A toothed belt on a robot's beam gets its tension when one of its end anchors is pushed outward by up to 6 mm. We need the fixed abutment, one per robot and 400 a year, from which an M6 screw does the pushing. The beam's top is flat aluminium, 10 mm thick. From that top, the anchor's end face rises 20 mm on the belt's centre line, the belt's teeth pass at 19 mm, and a carriage may pass at 30 mm. The belt is 30 mm wide. The screw has to give 1,000 N, and is reached with a hand key from the side away from the anchor.

The block has to fit under the belt, while its own fixing screws must stay out of the belt's way. I make it 15 mm high, which leaves 4 mm under the teeth, and 60 mm wide. Two M6 fixing screws stand 22 mm either side of the centre line. Their 10 mm heads clear the belt's edge by 2 mm and end 21 mm above the beam, below the carriage.

The pushing screw's thread runs through the full 16 mm length at half height. That places it on the anchor's end face and leaves room for its head above the beam. Sixteen millimetres of M6 thread in 6061 carries 1,000 N easily.

Friction holds the block: two screws at 8 kN each give about 2 x 8 x 0.15 = 2.4 kN. It is a plain rectangle with 2 mm corners, milled from a block and anodised, with the cross thread cut in a jig.

The model, in CadQuery:

```python
"""Jack block. Its screw pushes the inner anchor along its slots until the belt has its pretension."""

import cadquery as cq

CLEAR = {3: 3.4, 4: 4.5, 5: 5.5, 6: 6.6, 8: 9, 12: 13.5}
JACK_L = 16
JACK_W = 60
JACK_H = 15
JACK_SCREWS = [(JACK_L / 2, -22), (JACK_L / 2, 22)]

result = (
    cq.Workplane("XY")
    .box(JACK_L, JACK_W, JACK_H, centered=(False, True, False))
    .edges("|Z")
    .fillet(2)
    .faces(">Z")
    .workplane(origin=(0, 0, JACK_H))
    .pushPoints(JACK_SCREWS)
    .hole(CLEAR[6])
    .faces("<X")
    .workplane(origin=(0, 0, JACK_H / 2))
    .hole(6)
)
```
